Behind the front cover of a serving robot, two stereo cameras and two loudspeakers have to hang from the underside of a steel deck, and one part should hold all four. The datum is the deck's underside, midway between two tapped M4 holes that lie 60 mm to either side. The speakers face straight ahead, centred 24 mm to either side, 27 mm forward and 30 mm down; each needs a 37 mm cut-out and M3 screws on a 33 mm square. The cameras, 62 x 20 mm and 45 g, have the middle of their backs 102.4 mm to either side, 24.1 mm forward and 30 mm down. They look 20 degrees outward and 15 degrees up, and have M3 threads 44 mm apart and a plug in the back. Their aim must survive knocks and vibration. Yearly need: 1,500.

One bent sheet fixes the two cameras to each other, which matters more here than strength, since the parts it carries are light. I use 3 mm S235, laser cut and zinc plated.

A flat top lies against the deck. From it one flange, 92 mm wide, drops plumb for both speakers. Two wings, 64 mm wide, drop at the cameras' angles. The bend lines of the wings are turned 20 degrees, so the blank sets the outward aim and the press only sets the tilt. More than 20 mm is left open between flange and wings, so each can be bent without dragging its neighbour.

The speakers are screwed on from the front, into M3 threads tapped in the sheet. The cameras have their own threads, so the wings get 3.4 mm clearance holes and a 20 x 10 mm opening for the plug. Two 4.5 mm holes take the deck screws.

The model, in FreeCAD:

```python
"""Sensor bracket. It hangs under the deck: a plumb flange for the speakers between two sloping wings for the cameras.

The origin is the robot's, on the floor: the brief's datum lies at (0, 182, 146), with y forward and z up."""

import math
import FreeCAD as App
import Part
from FreeCAD import Vector

EYE_X = 110
EYE_Y = 227
EYE_Z = 122
EYE_YAW = 20
EYE_TILT = 15
PLATE_Z = 85
PLATE_T = 8
POST_H = 53
PLATE_TOP = PLATE_Z + PLATE_T
DECK_Z = PLATE_TOP + POST_H
SENSOR_T, EYE_BACK, EYE_HOLES, WING_HALF, SENSOR_SCREWS = 3, 23, 44, 32, [(-60, 182), (60, 182)]
SPEAKER_X, SPEAKER_Y, SPEAKER_Z, SPEAKER_HOLES = 24, 209, 116, 33
SIDES = (-1, 1)

XY = App.Placement()
XZ = App.Placement(Vector(), App.Rotation(Vector(1, 0, 0), 90))
YZ = App.Placement(Vector(), App.Rotation(Vector(1, 1, 1), 120))


def tan(degrees):
    return math.tan(math.radians(degrees))


def both(half):
    """The corners of a right half, followed by their mirror images."""
    return [*half, *[(-p[0], *p[1:]) for p in reversed(half) if p[0]]]


def oblong(w, h, r=0, x=0, y=0):
    return [(x + i * w / 2, y + j * h / 2, r) for i, j in ((1, -1), (1, 1), (-1, 1), (-1, -1))]


def grid(w, h, x=0, y=0):
    return [p[:2] for p in oblong(w, h, 0, x, y)]


def outline(corners):
    """The face within anticlockwise corners (u, v, radius)."""
    points, marks = [Vector(*c[:2]) for c in corners], []
    for k, corner in enumerate(corners):
        tip = points[k]
        if len(corner) < 3 or not corner[2]:
            marks.append([tip])
            continue
        come, go = (tip - points[k - 1]).normalize(), (points[(k + 1) % len(points)] - tip).normalize()
        turn = math.atan2(come.cross(go).z, come.dot(go))
        inward = Vector(0, 0, 1).cross(come + go).normalize()
        radius = corner[2]
        run, rise = radius * abs(math.tan(turn / 2)), math.copysign(radius / math.cos(turn / 2) - radius, turn)
        marks.append([tip - come * run, tip + inward * rise, tip + go * run])
    edges = []
    for last, mark in zip(marks[-1:] + marks, marks):
        if (mark[0] - last[-1]).Length > 1e-6:
            edges.append(Part.LineSegment(last[-1], mark[0]).toShape())
        if len(mark) == 3:
            edges.append(Part.Arc(*mark).toShape())
    return Part.Face(Part.Wire(edges))


def prism(plane, corners, start, end):
    face = outline(corners)
    face.translate(Vector(0, 0, start))
    return face.extrude(Vector(0, 0, end - start)).transformed(plane.toMatrix())


def folded(path, t, bend=1):
    """The corners of a bent sheet's section: the metal lies left of the path, and bends have an inner radius of bend times t."""
    points, near, far = [Vector(*p) for p in path], [], []
    ways = [(b - a).normalize() for a, b in zip(points, points[1:])]
    for point, come, go in zip(points, ways[:1] + ways, ways + ways[-1:]):
        turn = math.atan2(come.cross(go).z, come.dot(go))
        other = point + Vector(0, 0, 1).cross(come + go).normalize() * (t / math.cos(turn / 2))
        radii = (0, 0) if abs(turn) < 1e-9 else sorted((bend * t, bend * t + t), reverse=turn > 0)
        near.append((point.x, point.y, radii[0]))
        far.append((other.x, other.y, radii[1]))
    return near + far[::-1]


def holes(points, d, plane=XY, reach=500):
    return [Part.makeCylinder(d / 2, 2 * reach, Vector(*p, -reach)).transformed(plane.toMatrix()) for p in points]


def eye_plane(side):
    """A plane square to a camera's view, 23 mm ahead of the camera's back, turned outward and upward."""
    yaw = App.Rotation(Vector(0, 0, 1), 180 - side * EYE_YAW)
    tilt = App.Rotation(Vector(1, 0, 0), 90 - EYE_TILT)
    return App.Placement(Vector(side * EYE_X, EYE_Y, EYE_Z), yaw * tilt)


def wing(side):
    return eye_plane(side) * App.Placement(Vector(0, 0, -EYE_BACK), App.Rotation())


def across(side):
    """The upright plane of a wing's section, through the middle of the wing."""
    back = wing(side).Base
    return App.Placement(Vector(back.x, back.y, 0), App.Rotation(Vector(0, 0, 1), -side * EYE_YAW)) * YZ


SPEAKER_FRAME_CUT = 37  # cut-out

back, flange, rear = wing(1).Base, 46, 162
knee, tip = [((back.z - z) * tan(EYE_TILT), z) for z in (DECK_Z, back.z - 10)]
outer, inner = [tuple(across(1).multVec(Vector(knee[0] - 6, 0, s * WING_HALF)))[:2] for s in (1, -1)]
section = folded([tip, knee, (knee[0] - 6, DECK_Z)], SENSOR_T)
left, right = [prism(across(side), section, -WING_HALF, WING_HALF) for side in SIDES]

bracket = prism(XY, both([(30, rear + 12), (flange, rear), (outer[0] - 6, rear), outer, inner, (flange, SPEAKER_Y - 8)]), DECK_Z - SENSOR_T, DECK_Z)
speaker_flange = prism(YZ, folded([(SPEAKER_Y, SPEAKER_Z - 21), (SPEAKER_Y, DECK_Z), (SPEAKER_Y - 12, DECK_Z)], SENSOR_T), -flange, flange)
bracket = bracket.multiFuse([speaker_flange, right, left]).removeSplitter()

cuts = holes(SENSOR_SCREWS, 4.5)
for side in SIDES:
    cuts += holes([(side * SPEAKER_X, SPEAKER_Z)], SPEAKER_FRAME_CUT, XZ)
    cuts += holes(grid(SPEAKER_HOLES, SPEAKER_HOLES, side * SPEAKER_X, SPEAKER_Z), 3, XZ)
    cuts += holes([(s * EYE_HOLES / 2, 0) for s in SIDES], 3.4, wing(side), 4)
    cuts.append(prism(wing(side), oblong(20, 10, 3), -4, 4))
for tool in cuts:
    bracket = bracket.cut(tool)

result = bracket
Part.show(result)
```
